A clear guard covers fuses and a driver board at each end of our rail vehicle. Its upper edge needs a bracket, two per vehicle and 800 a year.

The unit is built on its back and runs upside down; directions are as built. Take as datum the midpoint between two M3 screws in a vertical cover face. They are 70 mm apart. The guard's front has its inner face 47 mm out from the cover, with M3 screw holes 49 mm apart and 23.5 mm below the datum. These screws go in from outside, and nobody can hold a nut behind them. An obstacle sensor sits from 5 mm above the datum upward, and the driver board's top edge is 34 mm below it.

The guard weighs about 50 g. The bracket should also cover the space above the board, and it must not drop if its screws work loose in service.

Three flat areas are wanted: one on the cover, one over the board and one behind the guard. A single strip of 1.2 mm 304 sheet gives them all, laser-cut and bent twice.

The head is 82 mm wide for the 70 mm screw spacing and ends 4.5 mm above the datum, just under the sensor. Below it the sheet bends outward into a roof 58.6 mm wide, then down into a lip whose outer face stands 47 mm out, against the guard. The lip ends 28.5 mm below the datum and clears the board by 5.5 mm. Two 4.25 mm holes in it take pressed-in M3 nuts, so the guard's screws need no hand behind. Common M3 clinch nuts ask for 4.8 mm from the hole's centre to an edge. The lip gives them 5 mm at its end and 4.8 mm at its sides; ending at 27.6 mm and 58 mm wide, it would give only 4.1 mm and 4.5 mm.

The slots for the cover screws are open at the top as built. With the vehicle in its rail they open downward, so the bracket hangs by their closed ends even on loose screws. To remove it, the fitter loosens the screws and slides it off.

A 42 mm window leaves the upright as two legs. It ends 10 mm below the datum, clear of the bend, so that the roof covers the board. If it ran on through the bend and took the first 6 mm out of the roof, the board would stand right under the gap, 3 mm out from the cover.

CAD program (build123d, mm):

```python
"""Guard bracket. Origin between the screws that hold it on the cover."""

from build123d import *

X = Vector(1, 0, 0)
Z = Vector(0, 0, 1)
BASE = (Align.CENTER, Align.CENTER, Align.MIN)
HANG = (Align.CENTER, Align.CENTER, Align.MAX)
CLEAR = {2: 2.2, 3: 3.4, 4: 4.5, 5: 5.5, 6: 6.6, 8: 9}
CLINCH_HOLE = 4.25
SHEET = 1.2
PLATE_Z, PLATE_T = 130, 10
PLATE_OUT = 120
COVER_T = 1
END_SCREW_Y = 35
GUARD_X = 168
GUARD_SCREW_Y = 24.5
GUARD_SCREW_Z = (28, 111.5)
ROOF_Z, ROOF_W, ROOF_LIP, ROOF_HEAD, ROOF_WINDOW = 120, 58.6, 12.9, (82, 10), 42  # the clinch nuts need 4.8 from centre to edge


def pm(*values):
    """Each value with both signs."""
    return [sign * v for v in values for sign in (-1, 1)]


def grid(xs, ys, zs):
    """All points with these coordinates; each is a number or a list."""
    xs, ys, zs = (v if isinstance(v, (list, tuple)) else [v] for v in (xs, ys, zs))
    return [(x, y, z) for x in xs for y in ys for z in zs]


def outline(corners):
    """A face through corners (x, y) or (x, y, radius)."""
    points = [c[:2] for c in corners]
    if sum(a[0] * b[1] - b[0] * a[1] for a, b in zip(points, points[1:] + points[:1])) < 0:
        points.reverse()
    face = Face(Wire.make_polygon(points))
    for c in corners:
        if len(c) > 2:
            face = face.fillet_2d(c[2], [face.vertices().sort_by_distance((*c[:2], 0))[0]])
    return face


def strip(path, t, r):
    """The section of sheet t thick, bent along a middle line with inner radius r."""
    points = [Vector(*p) for p in path]
    ways = [(b - a).normalized() for a, b in zip(points, points[1:])]
    sides = {1: [], -1: []}
    for p, a, b in zip(points, ways[:1] + ways, ways + ways[-1:]):
        for side, corners in sides.items():
            q, bend = p + Z.cross(a + b) * (side * t / 2 / (1 + a.dot(b))), a.cross(b).Z * side
            corners.append((q.X, q.Y) if abs(bend) < 1e-6 else (q.X, q.Y, r if bend > 0 else r + t))
    return outline(sides[1] + sides[-1][::-1])


def holes(points, way, d, depth):
    with Locations(*(Plane(p, z_dir=way) for p in points)):
        Cylinder(d / 2, depth, align=BASE, mode=Mode.SUBTRACT)


level = PLATE_Z + PLATE_T / 2
lip, roof = GUARD_X - PLATE_OUT - COVER_T - SHEET / 2, ROOF_Z - SHEET / 2 - level
with BuildPart() as part:
    extrude(Plane.XZ * strip([(SHEET / 2, 0), (SHEET / 2, roof), (lip, roof), (lip, roof - ROOF_LIP)], SHEET, SHEET), ROOF_W / 2, both=True)
    with BuildSketch(Plane.YZ) as head:
        with Locations((0, -0.5)):
            Rectangle(*ROOF_HEAD)
        chamfer(head.vertices(), 1.5)
    extrude(amount=SHEET)
    with Locations((0, 0, -4)):
        Box(12, ROOF_WINDOW, 6, align=HANG, mode=Mode.SUBTRACT)  # ends above the bend, so that the roof stays whole over the board
    with BuildSketch(Plane.YZ), Locations(*grid(pm(END_SCREW_Y), ROOF_HEAD[1] / 2, 0)):
        SlotCenterToCenter(ROOF_HEAD[1], CLEAR[3], rotation=90)
    extrude(amount=SHEET, mode=Mode.SUBTRACT)
    holes(grid(lip - SHEET / 2, pm(GUARD_SCREW_Y), GUARD_SCREW_Z[1] - level), X, CLINCH_HOLE, SHEET)

result = part.part
```
